- Two of these carry a small gear arbor in a servo, one at each end: 3,000 a year.
- Journal: ground to 1.97 mm, 2.2 mm long with a 0.3 mm lead-in at its tip. A 2.5 mm shoulder behind it may rub on the end face.
- The arbor floats 0.15 mm endways.
- Seats: 3 mm bores in aluminium, 2.4 and 2.5 mm deep. The shallower is in a boss only 6 mm across.
- The part must stay put in its seat without glue or screws.
- Worst load 170 N at stall, taken as all on one end; about 1,780 rpm at full speed.
- Greased once for life, -40 to 60 °C. The arbor must never seize, yet its play adds to the servo's own.

A hard steel journal in grease, heavily loaded but slow, suits phosphor bronze. Each bush is turned and its bore reamed to 2 mm.

It is held by a press fit: 3.02 mm outside in a 3 mm seat. Pressing closes the bore by roughly half of that 0.02 mm, so about 0.01 mm of the 0.03 mm between bore and journal is lost. Some 0.02 mm stays as running play. A stock reamer therefore does, with no reaming after assembly.

The 2.4 mm length fills the shallower seat. At the worst end of the float, 1.65 mm of plain journal lies in the bore, and 170 / (1.97 × 1.65) = 52 MPa is within the 80 MPa I allow. Chamfers of 0.1 mm lead the bush into its seat and the journal into the bore, and still leave an end face for the 2.5 mm shoulder.

The model, in build123d:

```python
"""Arbor bush."""

from collections import namedtuple
from build123d import *

GEAR_EDGE = 0.1
Bush = namedtuple("Bush", "bore seat length press")
ARBOR_BUSH = Bush(2, 3, 2.4, 0.02)
UP = (Align.CENTER, Align.CENTER, Align.MIN)


def edges_at(part, z):
    """The edges that lie in the plane at height z."""
    return part.edges().filter_by(lambda e: all(abs((e @ t).Z - z) < 1e-4 for t in (0, 0.5, 1)))


def rims(part, z, diameter):
    """The full circles of one diameter at height z."""
    return edges_at(part, z).filter_by(GeomType.CIRCLE).filter_by(lambda e: e.is_closed and abs(2 * e.radius - diameter) < 1e-4)


size = ARBOR_BUSH

with BuildPart() as bush:
    Cylinder((size.seat + size.press) / 2, size.length, align=UP)
    chamfer(bush.edges().filter_by(GeomType.CIRCLE), GEAR_EDGE)
    Hole(size.bore / 2)
    chamfer(rims(bush, 0, size.bore) + rims(bush, size.length, size.bore), GEAR_EDGE)

result = bush.part
```
